- Holds the fixed pin of an end wheel in a suspension beam of a slow outdoor vehicle.
- The beam is a vertical steel plate, 12 mm thick, that reaches at least 25 mm above and below the pin's axis. Datum: its outer face.
- The wheel turns on a 16 mm headed pin, square to the plate. The pin's head, 22 mm across, is on the inner side.
- The wheel's hub, 32 mm across, begins 37 mm outside the datum; its middle is at 63 mm. It must be kept from sliding inward, yet turn freely.
- Worst load: 1,000 N upward at the wheel's middle.
- The pin must stay square to the plate after all joining is done.
- 40 needed each year.

The pin alone would carry 1,000 N x 63 mm = 63 N m at the plate, about 157 MPa in 16 mm. A thick sleeve round it takes that moment instead. At 30 mm outside and 16 mm bore its modulus is about 2,440 mm³, so it sees 26 MPa, and about 10 mm of plate or more remains above and below.

I turn it from S235, which welds well, to 54.7 mm. It stands 6 mm out of the plate's inner face, which leaves room for a fillet weld on both sides. Its outer end stops 0.3 mm short of the hub and so serves as the wheel's thrust face. Welding pulls the bore out of line, and a reamer alone would follow it. So the bore is left at 14 mm; after welding it is bored to 15.8 mm, square to the plate, and then reamed to 16 mm.

The part in CadQuery (millimetres):

```python
"""Wheel boss, with its bore as finished after welding.

z = 0 is its inner end, 18 mm inside the plate's outer face; z points out to the wheel.
ARM_X (the plate's inner face) and OMNI_X (the wheel's middle) are measured from the vehicle's centre plane.
"""

import cadquery as cq

PIN_D = 16
OMNI_X = 255
OMNI_W = 52
ARM_X = 180
ARM_T = 12
PIVOT_D = 30
BOSS_X = ARM_X - ARM_T / 2
BOSS_L = OMNI_X - OMNI_W / 2 - 0.3 - BOSS_X


def bush(bore, outside, length, c=0.5):
    return (
        cq.Workplane("XY")
        .circle(outside / 2)
        .circle(bore / 2)
        .extrude(length)
        .edges("%CIRCLE")
        .chamfer(c)
    )


result = bush(PIN_D, PIVOT_D, BOSS_L)
```
